Please design the underside of a small WiFi camera's housing. The camera hangs from its upper half under a toy aircraft, its lens axis 55.5 mm above the ground. Origin on the lens axis; x across, y to the rear, z up; the front is at y = -30.

It meets the upper half at z = 0, where the outline's half widths are 16.3 mm at y = -30, 25.7 mm at y = 0 and 8 mm at y = 27.5. Screws of 2 mm come down through the upper half at (±17.3, -22) and (0, 18). The sensor's board, 26 x 24 x 1.2 mm, stands upright with its front at y = -20 and half its height below z = 0. A lens ring has a 25.2 mm spigot in the front opening. A 1.8 mm lead crosses the joint's plane at x = -10, y = 9, under a rib of the upper half that stops 0.8 mm above the joint.

The radio behind the board gives off up to 1.5 W, and the upper half has no vents. In a crash the front edge takes 30 N, 15 mm below the lens axis. One a product, 50,000 a year.

This half takes the crash load, so it is a plain rounded bowl with nothing to catch. It reaches 23.5 mm below the lens axis and leaves 32 mm to the ground when level. I mould it in ABS with 1.3 mm walls. Every feature opens up or down, so the mould needs no slides.

Three bosses, 4.4 mm across at the joint, take the screws from above and leave the underside clean apart from its vents.

Two notched ribs at x = ±10 hold the board's lower edge. The notch is 1.16 mm wide against a 1.2 mm board, so the ribs crush by 0.04 mm at nominal size. That is too little: the board's thickness alone varies by about ±0.12 mm, and a thin board of 1.08 mm sits 0.08 mm loose. Before the part is made, the notch must be widened to 1.4 mm and given an upright, pointed ridge on each face, with 1.0 mm between the ridges, so that they crush on every board. Two more ribs hold the board's sides, from 0.06 mm clear at their tips to a light pinch at its lower corners.

The front has half of a 25.2 mm mouth for the lens ring. A rib under the lead stops 0.8 mm below the joint and presses the 1.8 mm lead upward. Four slots, about 1.5 mm wide at their narrow end, lie behind the board under the radio. Warm air rises and the upper half is closed, so in still air they let out little heat. Most of the 1.5 W leaves through the walls: the two halves have about 9,000 mm² of outside, which at 10 W/m²K stands about 17 K above the air round it. The radio runs hotter than that, and its temperature in still air is still to be measured; if it is too high, the upper half needs slots as well.

The part in CadQuery (millimetres):

```python
"""Camera bottom."""

import math
import cadquery as cq

SIDES = (1, -1)
RIB = 1.0
DRAFT, FINE_DRAFT = 0.7, 0.55
PILOT = 1.6
BOSS = 4.4
VENT_WIDE = 1.4
CAMERA = [(-30, 16.3, 16.2), (-26, 19.8, 19), (-19, 23.3, 21.7), (-10, 25.4, 23.2), (0, 25.7, 23.5), (10, 23.6, 21.6), (18, 19.8, 18.2), (24, 14.4, 13.3), (27.5, 8, 7.4)]
CAMERA_WALL = 1.3
CAMERA_SCREWS = [(17.3, -22), (-17.3, -22), (0, 18)]
MODULE_Y = -20
MODULE_WIDE = 26
MODULE_HIGH = 24
MODULE_THICK = 1.2
MODULE_GRIP, MODULE_CRUSH, MOUTH_D = 10, 0.04, 25.2
LEAD_D, LEAD_HOLE, LEAD_GRIP = 1.8, (-17, 9), -10


def tan(degrees):
    return math.tan(math.radians(degrees))


def post(x, y, d, root, tip, draft=DRAFT):
    """A round boss or core pin along z, d across at its tip."""
    high = abs(tip - root)
    return cq.Solid.makeCone(d / 2 + high * tan(draft), d / 2, high, cq.Vector(x, y, root), cq.Vector(0, 0, tip - root))


def rib(x0, x1, y0, y1, root, tip):
    """A drafted block along z, with these sizes at its tip."""
    high = abs(tip - root)
    grown = 2 * high * tan(DRAFT)
    plane = cq.Plane(origin=((x0 + x1) / 2, (y0 + y1) / 2, root), xDir=(1, 0, 0), normal=(0, 0, tip - root))
    return cq.Workplane(plane).rect(abs(x1 - x0) + grown, abs(y1 - y0) + grown).extrude(high, taper=DRAFT).val()


def pilot(x, y, mouth, tip):
    """The drafted hole that a tapping screw cuts into."""
    return post(x, y, PILOT + 0.06 - 2 * abs(tip - mouth) * tan(FINE_DRAFT), mouth, tip, FINE_DRAFT)


def screw_boss(x, y, root, tip):
    return post(x, y, BOSS, root, tip).cut(pilot(x, y, tip, root))


def eased(rows, steps=2):
    """More rows, on a smooth curve through the given ones."""
    before = [2 * a - b for a, b in zip(rows[0], rows[1])]
    after = [2 * a - b for a, b in zip(rows[-1], rows[-2])]
    chain, out = [before, *rows, after], []
    for four in zip(chain, chain[1:], chain[2:], chain[3:]):
        for t in (k / steps for k in range(steps)):
            out.append([b + t * (c - a + t * (2 * a - 5 * b + 4 * c - d + t * (3 * (b - c) + d - a))) / 2 for a, b, c, d in zip(*four)])
    return [*out, list(rows[-1])]


def camera_half(inset=0.0):
    """The lower half of the egg-shaped housing; with inset, the room in it."""
    rows = eased(CAMERA)
    slopes = [(b[1] - a[1]) / (b[0] - a[0]) for a, b in zip([rows[0], *rows], [*rows[1:], rows[-1]])]
    sections = []
    for (y, wide, high), slope in zip(rows, slopes):
        y, less = y + inset * slope / math.hypot(1, slope), inset / math.hypot(1, slope)
        w, h = wide - less, less - high
        points = [(w, y, 0), (0.985 * w, y, 0.62 * h), (0.5 * w, y, 1.29 * h), (-0.5 * w, y, 1.29 * h), (-0.985 * w, y, 0.62 * h), (-w, y, 0)]
        arch = cq.Edge.makeBezier([cq.Vector(*p) for p in points])
        sections.append(cq.Wire.assembleEdges([arch, cq.Edge.makeLine(cq.Vector(-w, y, 0), cq.Vector(w, y, 0))]))
    return cq.Solid.makeLoft(sections).intersect(rib(-40, 40, CAMERA[0][0] + inset + 0.4, CAMERA[-1][0] - inset - 0.4, 1, -32))


def camera_mouth():
    return cq.Workplane("XZ", origin=(0, CAMERA[0][0] + 3, 0)).circle(MOUTH_D / 2).extrude(4).val()


def module_slot():
    """Two notched crush ribs grip the edge of the module's board near its corners, and two more its sides"""
    middle, half, edge = MODULE_Y + MODULE_THICK / 2, (MODULE_THICK - MODULE_CRUSH) / 2, MODULE_HIGH / 2 - MODULE_CRUSH
    profile = [(half, edge), (half, edge - 2), (half + 0.5, edge - 3), (half + 0.5, 0)]
    outline = [(middle + s * y, -z) for s in SIDES for y, z in profile[::s]]
    notch = cq.Workplane("YZ").polyline(outline).close().extrude(MODULE_WIDE, both=True).val()
    grips = [rib(s * MODULE_GRIP - RIB / 2, s * MODULE_GRIP + RIB / 2, middle - 2.8, middle + 3.5, -24, 3 - edge).cut(notch) for s in SIDES]
    return [*grips, *(rib(s * (MODULE_WIDE / 2 + 0.06), s * (MODULE_WIDE / 2 + 2), middle - RIB / 2, middle + RIB / 2, -24, -5) for s in SIDES)]


def lead_grip():
    """One of the two ribs that pinch the camera's lead"""
    return rib(LEAD_GRIP - RIB / 2, LEAD_GRIP + RIB / 2, LEAD_HOLE[1] - 2.5, LEAD_HOLE[1] + 2.5, -24, 0.1 - LEAD_D / 2)


def camera_bottom_room():
    inside = [*module_slot(), lead_grip(), *(screw_boss(x, y, -24, 0) for x, y in CAMERA_SCREWS)]
    return camera_half(CAMERA_WALL).cut(*inside).fuse(camera_mouth())


def camera_vents():
    """Four slots through the floor, under the radio"""
    high = 8
    wide = VENT_WIDE + 2 * high * tan(DRAFT)
    return (
        cq.Workplane("XY", origin=(0, 7, -25))
        .pushPoints([(x, 0) for x in (-6, -2, 2, 6)])
        .slot2D(10 + wide, wide, 90)
        .extrude(high, taper=DRAFT)
    )


def make_camera_bottom():
    return (
        cq.Workplane(obj=camera_half())
        .cut(cq.Workplane(obj=camera_bottom_room()))
        .cut(camera_vents())
    )


result = make_camera_bottom()
```
